- Crossbeam of the welded tray that carries a catamaran's equipment; four lie side by side.
- It fits between two side rails of 30 x 70 mm box section, inner faces 920 mm apart.
- A 2 mm floor rests on top, flush with the side rails.
- Worst load: two 24.3 kg batteries, centred 232 mm to each side of the middle, at 2.5 g in waves.
- On two of the four, a reel stand is bolted down with M8 bolts 240 mm to each side of the middle. The bolts pass right through and must not crush the beam.
- Between two of the four, 30 mm square bearers for a 15 kg case are welded on, 150 mm to each side of the middle.
- Every kilogram here is high above the water.
- Salt spray.
- 80 a year.

Taken as a beam on two ends, each battery gives 24.3 x 9.81 x 2.5 = 596 N at 228 mm from the nearer end: 136 N m. A 30 x 70 mm box with a 2 mm wall has 6,700 mm³, so the stress is 20 MPa. The 14 mm holes for the stand's bolts, 220 mm from the ends, leave 4,850 mm³ there for 131 N m: 27 MPa. That is low even for 6061 softened by welding. A 3 mm wall would add about 0.45 kg to each beam for nothing.

The height of 70 mm matches the side rails, so the floor lies flat. The ends are sawn square at 920 mm and welded all round.

Two 14 mm holes at ±240 mm run right through, for crush tubes round the stand's bolts. All four beams have them, so that there is one piece to saw and none to mix up.

The part in CadQuery (millimetres):

```python
"""Cross rail."""

import cadquery as cq

TRAY_H = 70
TRAY_RAIL = 30
TRAY_Y = 475
CROSS_WALL = 2
SLEEVE_HOLE = {6: 12.2, 8: 14, 10: 16}
STAND_BOLT_Y = 240
BOTH = (-1, 1)

length = 2 * TRAY_Y - TRAY_RAIL
upright = [(s * STAND_BOLT_Y, 0) for s in BOTH]
wall = CROSS_WALL

rail = (
    cq.Workplane("YZ")
    .rect(TRAY_RAIL, TRAY_H)
    .rect(TRAY_RAIL - 2 * wall, TRAY_H - 2 * wall)
    .extrude(length / 2, both=True)
    .copyWorkplane(cq.Workplane("XY", origin=(0, 0, TRAY_H / 2)))
    .pushPoints(upright)
    .hole(SLEEVE_HOLE[8])
)

result = rail
```
